- Carries one worm drive of a robot hand. Origin on the output shaft at mid-height; shaft along Z, worm along X.
- Stands between two flat plates 25 mm apart, either way up. M2.5 screws come through both plates at (±8.5, −6).
- Output shaft: two 625 bearings (16 × 5), one against each plate, up to 490 N on one.
- Worm at y 11.9, z 0, 9.8 across: two bearings 10 × 4 with outer faces at x ±11, and a thrust bearing 8 × 3.5 from x −14.8, taking 240 N toward −X.
- Wheel 18.4 across, 6.4 wide, centred; goes in from −Y. A 1 mm tendon leaves the shaft toward −X, anywhere from 12° toward the worm to 22° away from it; at x −12 its edge reaches y 5.5.
- Motor plate on the face x = 11, M2 screws at y 11.9, z ±8.5.
- A screw head 5.5 across at (−11.5, −11.4) must clear.
- So must the motor, 20 across, on an axis at y 28.5, z 0, from x −3 to 11; a like housing that stands nose to nose, from y −9.6; and a tendon guide with a corner at (−12.35, −5.4).
- Indoors, greased; 100 a year.

Both shafts must stay true to each other under load, so one block of 6061 holds all five bearings. Milling suits 100 a year without tooling. The section is a C: two 5 mm jaws for the shaft bearings, and a back for the worm. The open throat lets the wheel in and the tendon out. One 16 mm bore runs through both jaws, so the seats line up, and the plates shut the bearings in.

The worm's 10 mm bore passes its 9.8 mm thread, so the worm slides in complete from the motor's face. At the far end an 11 mm boss closes to a 1.5 mm wall behind the thrust bearing; 240 N shears it at only about 6 MPa. A slot 7.6 high opens the back to the wheel.

A 4.5 mm radius on one nose corner clears the neighbouring screw head by about 0.5 mm; a square corner would hit it. The heel's corners are milled off for weight, stopping short of the M2 threads.

CAD program (CadQuery, mm):

```python
"""Drive housing. A C-frame, the same either way up: the output shaft runs in its jaws, the worm in its back. The tendon's pull drives the worm into the boss."""

import cadquery as cq

DRIVE_H = 25


def both_sides(*points):
    return [(x, side * y) for x, y in points for side in (-1, 1)]


WORM_M = 0.7
WHEEL_TEETH = 22
WORM_PD = 8.4
WORM_Y = (WORM_M * WHEEL_TEETH + WORM_PD) / 2
BEARING_D = 10
THRUST_SEAT_D, THRUST_D, THRUST_W, THRUST_GAP = 3, 8, 3.5, 0.3  # its thrust bearing F3-8M, which bears 590 N at rest
SHAFT_BEARING_D = 16
SHAFT_BEARING_W = 5
HOUSING_BACK, HOUSING_FACE, HOUSING_NOSE, HOUSING_HEEL, THROAT_Y, THROAT_R, JAW_T = -12, 11, -9.2, 18.2, 5.8, 1.5, SHAFT_BEARING_W
NOSE_CORNER, THRUST_BOSS_D, THRUST_WALL = 4.5, 11, 1.5  # the rounded corner lets a post's screw pass
THRUST_X = -HOUSING_FACE - THRUST_GAP - THRUST_W
HEEL_RELIEF = (3, 9.5, 6.3)  # the heel's corners are milled away up to this x, from this y and beyond this z
WHEEL_SLOT = (15, 7.6, 9.5)  # length, height, and how far it reaches toward the worm
FOOT_SCREWS = [(-8.5, -6), (8.5, -6)]
PLATE_SCREW_Z = 8.5
SLIP = 0.03
LEAD_IN = 0.3
PITCH = {1.6: 0.35, 2: 0.4, 2.5: 0.45, 3: 0.5, 4: 0.7, 6: 1}


def tapped(at, d, depth, spare=3):
    """A blind thread along -X, drilled deeper by its spare pitches."""
    r = d / 2
    core = r - PITCH[d] / 2
    pilot_depth = depth + spare * PITCH[d]
    return (
        cq.Workplane("XY", origin=at)
        .polyline([(0, 0), (0, r), (-depth, r), (-depth, core), (-pilot_depth, core), (-pilot_depth - 0.6 * core, 0)])
        .close()
        .revolve(360, (0, 0, 0), (1, 0, 0))
    )


back = cq.Workplane("YZ", origin=(HOUSING_BACK, 0, 0))
throat = (
    back.center(THROAT_Y - 10, 0)
    .rect(20, DRIVE_H - 2 * JAW_T)
    .extrude(HOUSING_FACE - HOUSING_BACK)
    .edges("|X")
    .fillet(THROAT_R)
)
boss = (
    cq.Workplane("YZ", origin=(HOUSING_BACK, WORM_Y, 0))
    .circle(THRUST_BOSS_D / 2)
    .extrude(THRUST_X - THRUST_WALL - HOUSING_BACK)
)
wheel_slot = cq.Workplane("XZ").rect(*WHEEL_SLOT[:2]).extrude(-WHEEL_SLOT[2]).edges("|Y").fillet(1.6)
x, y, z = HEEL_RELIEF
heel_relief = (
    cq.Workplane("XZ", origin=(0, y, 0))
    .pushPoints(both_sides((x - DRIVE_H / 2, z + DRIVE_H / 2)))
    .rect(DRIVE_H, DRIVE_H)
    .extrude(y - HOUSING_HEEL)
    .edges("|Y")
    .fillet(4.5)
)

housing = (
    cq.Workplane("YZ", origin=(HOUSING_BACK, (HOUSING_NOSE + HOUSING_HEEL) / 2, 0))
    .rect(HOUSING_HEEL - HOUSING_NOSE, DRIVE_H)
    .extrude(HOUSING_FACE - HOUSING_BACK)
    .cut(throat)
    .edges("|Z").edges("<Y").edges("<X")
    .fillet(NOSE_CORNER)
    .union(boss)
    .cut(wheel_slot)
    .cut(heel_relief)
)

# the worm's bearing, its thrust bearing and its shaft
housing = (
    housing.faces(">X")
    .workplane(origin=(0, 0, 0))
    .pushPoints([(WORM_Y, 0)])
    .cskHole(BEARING_D, BEARING_D + 2 * LEAD_IN, 90, depth=2 * HOUSING_FACE + 0.1)
    .pushPoints([(WORM_Y, 0)])
    .hole(THRUST_D + SLIP, HOUSING_FACE - THRUST_X)
    .pushPoints([(WORM_Y, 0)])
    .hole(THRUST_SEAT_D + 1)
)
for side in (-1, 1):
    housing = housing.cut(tapped((HOUSING_FACE, WORM_Y, side * PLATE_SCREW_Z), 2, 5))

# both seats in line; the two plates shut the bearings in
for jaw in ("<Z", ">Z"):
    housing = (
        housing.faces(jaw)
        .workplane(origin=(0, 0, 0))
        .pushPoints([(0, 0)])
        .cskHole(SHAFT_BEARING_D, SHAFT_BEARING_D + 2 * LEAD_IN, 90, depth=DRIVE_H / 2)
    )
housing = housing.pushPoints(FOOT_SCREWS).hole(2.5)

result = housing
```
